Through the middle of a robot joint runs a tube that keeps three 5.2 mm power and signal leads away from a spinning motor shaft. All heights are from its lower end. It is bonded into a 22 mm bore from 0 to 24 mm and turns slowly with that output. A 22 × 30 × 4 mm lip seal, at 73 to 77 mm, spins round it at up to 2,670 rpm and keeps grease in. The shaft round it has a 25 mm bore and ends at 240 mm. An encoder ring of 20 mm bore must rest at 240.6 mm, and a 20 × 32 × 7 mm ball bearing sits at 253 to 260 mm. The tube must reach past a circuit board whose upper face is at 265.6 mm. It is inserted lower end first, through the seal. An 11 mm plug must pass inside beside two leads. Build rate: 200 a year.

Stock stainless tube of 22.225 mm with a 2.4 mm wall almost fits as it comes. Its 17.4 mm bore lets an 11 mm plug pass beside the 5.2 mm leads, and it clears the 25 mm shaft bore by 1.4 mm all round. The 304 won't rust under the seal lip, which runs at π × 0.022 × 2,670 / 60 = 3.1 m/s. But it is too soft for that lip: about 200 HB, where a lip seal wants 45 HRC, or about 420 HB. Left bare, the tube lets the lip wear a groove into it and grease out toward the motor and brake. So its land has hard chrome, at over 60 HRC, from 70 to 80 mm: the tube is ground to 21.84 mm there, plated, and ground back to 21.94 mm, which leaves 0.05 mm of chrome.

Only the ends need accuracy, so the tube is sawn to 267 mm, then turned and ground there. The lower 81 mm are ground to 21.94 mm. That one surface is both the spigot for the glue and the land for the seal. A 15° cone, 2.5 mm long, starts it at 20.6 mm, so it opens the lip without cutting it.

From 240.6 mm up the tube is ground to 20.008 mm, a light press fit for the bearing. The shoulder this leaves locates the encoder ring. The wall there is still 1.3 mm. The middle stays as stock.

The part in FreeCAD (millimetres):

```python
"""Large wire tube."""

import math
import FreeCAD as App
import Part
from FreeCAD import Vector

BOND_PLAY = 0.06  # glue line in a round seat
TUBE_GRIP = 0.008

# Big drive
wave_z = -10
case_flange = 8
cup_h, plate_h = 109, 8
brake_h = 26
tube_d, tube_wall, tube_cone = 22.225, 2.4, 2.5
inner_seal, top = (22, 30, 4), (20, 32, 7)
leg_h = 39
posts = (10, 25)

BRAKE_FOOT = 7
RING_H, RING_GAP = 10, 0.6  # the encoders' magnet rings
SLOPE, EDGE = 15, 0.2  # the wire tube's cone for the seal, and its broken edges

# Large joint
gear_length = 63
lift = 24
tube_seat = 20

brake_z = cup_h + plate_h
ring_z = brake_z + brake_h + 1
shaft_end = ring_z + RING_H / 2
ledge_z = brake_z + BRAKE_FOOT + leg_h
board_z = ledge_z + posts[0]
tube_top = board_z + 3
gear_z = lift - case_flange
hub_z = gear_z - gear_length
tube_z = hub_z - tube_seat
tube_l = round(lift + tube_top - tube_z, 1)


def tan(a):
    return math.tan(math.radians(a))


def chamfered(points):
    """Corners given as (r, z, c) become chamfers of c."""
    out = []
    for k, p in enumerate(points):
        if len(p) == 2:
            out.append(p)
            continue
        for q in (points[k - 1], points[(k + 1) % len(points)]):
            far = math.dist(p[:2], q[:2])
            out.append((p[0] + (q[0] - p[0]) * p[2] / far, p[1] + (q[1] - p[1]) * p[2] / far))
    return out


def half_section(points):
    """The face that a turned piece is revolved from: corners (r, z) in the XZ plane."""
    corners = [Vector(r, 0, z) for r, z in chamfered(points)]
    return Part.Face(Part.makePolygon(corners + corners[:1]))


def tube_marks():
    """From the wire tube's lower end: where the seal's land ends, and the shoulder for the output ring."""
    return lift + wave_z - tube_z, lift + shaft_end + RING_GAP - tube_z


def wire_tube_profile():
    """Stock tube with two ground ends: the spigot for the flange with the inner seal's land, and the seat for the output ring and its bearing.
    It goes in from the cap's side, cone first and through the back of the seal, so that only the ground land meets the lip."""
    r, (land_end, shoulder) = tube_d / 2, tube_marks()
    land, seat, bore = (inner_seal[0] - BOND_PLAY) / 2, (top[0] + TUBE_GRIP) / 2, r - tube_wall
    slope = tan(SLOPE)
    return [(bore, 0, EDGE), (land - tube_cone * slope, 0), (land, tube_cone), (land, land_end), (r, land_end + (r - land) / slope), (r, shoulder), (seat, shoulder),
            (seat, tube_l, 0.3), (bore, tube_l, EDGE)]


# Finished sizes: they include 0.05 of hard chrome under the seal's lip, from z = 70 to 80, ground flush with the land
result = half_section(wire_tube_profile()).revolve(Vector(0, 0, 0), Vector(0, 0, 1), 360)
Part.show(result)
```
